This one holds the brake cable to its arm, so it can't slip and can't strip. It presses on a steel washer 1.5 mm thick with a 6.2 mm hole. Measured from the washer's outer face, an M6 thread in the aluminium arm starts at 2 mm and comes out of the arm's back at 10.5 mm; nothing should stick out there.

The washer bears on the 1.5 mm cable 4.3 mm to one side of the axis, and on a ledge that starts 3.3 mm to the other. The cable pulls with 200 N. Mechanics use a 5 mm hex key and 6 to 8 N·m, and undo it at every cable change, often after a winter of salt. 300,000 a year.

At 7 N·m an M6 thread pulls with about 7 / (0.2 × 0.006) = 5.8 kN. Some 43% of that, 2.5 kN, lands on the cable. With friction of 0.15 on both sides it holds about 750 N, well over the 200 N pull.

The bolt's stress is 5,800 / 20.1 ≈ 290 MPa, comfortable for class 8.8. So it is cold headed from 23MnB4, with a rolled thread, hardened and zinc plated.

The shank is 10 mm long. It uses nearly the whole depth of the soft aluminium thread, about 7.4 mm of full engagement, and ends 0.5 mm inside the arm's back. Its point is chamfered to start easily.

The head is 10 mm across at the washer, 5.5 mm high, and tapers to 7.6 mm at the top. The hexagon socket is 5.1 mm across flats and 3.5 mm deep, which gives the key a good hold and leaves 2 mm of solid head beneath.

The part in FreeCAD (millimetres):

```python
"""Anchor bolt."""

import math

import FreeCAD as App
import Part
from FreeCAD import Vector

M6 = 6
SOCKET_AF = 5.1  # for a 5 mm key, ISO 4762: 5.02 to 5.14 after plating
ANCHOR_HEAD, ANCHOR_TOP_D, ANCHOR_L, ANCHOR_SOCKET = (10, 5.5), 7.6, 10, 3.5


def rounded(corners):
    """The outline within corners (x, y) or (x, y, blend); a blend rounds that corner over its length.

    The first corner is sharp.
    """
    points = [Vector(c[0], 0, c[1]) for c in corners]
    edges = []
    end = points[0]
    for k in range(1, len(corners)):
        p, blend = points[k], sum(corners[k][2:])
        before, after = [
            p + (q - p).normalize() * blend
            for q in (points[k - 1], points[(k + 1) % len(points)])
        ]
        edges.append(Part.LineSegment(end, before).toShape())
        if blend:
            # c is the cosine of half the arc's angle
            c = (after - before).Length / (2 * blend)
            middle = ((before + after) * 0.5 + p * c) * (1 / (1 + c))
            edges.append(Part.Arc(before, middle, after).toShape())
        end = after
    edges.append(Part.LineSegment(end, points[0]).toShape())
    return Part.Wire(edges)


def spin_outline(corners):
    """Revolves corners (radius, length, blend) about the z axis."""
    return Part.Face(rounded(corners)).revolve(Vector(0, 0, 0), Vector(0, 0, 1), 360)


def hexagon_socket(top, depth):
    """A hexagonal prism down from top, with a corner on +x."""
    r = SOCKET_AF / 2 / math.cos(math.pi / 6)
    corners = [
        Vector(r * math.cos(k * math.pi / 3), r * math.sin(k * math.pi / 3), top) for k in range(6)
    ]
    return Part.Face(Part.makePolygon(corners + corners[:1])).extrude(Vector(0, 0, -depth))


def shank(length):
    return [(M6 / 2, 0), (M6 / 2, 0.6 - length), (M6 / 2 - 0.6, -length), (0, -length)]


d, h = ANCHOR_HEAD
bolt = spin_outline(
    [(0, h), (ANCHOR_TOP_D / 2, h, 0.5), (d / 2, 1, 0.4), (d / 2, 0, 0.2), *shank(ANCHOR_L)]
).cut(hexagon_socket(h, ANCHOR_SOCKET))

result = bolt
Part.show(result)
```
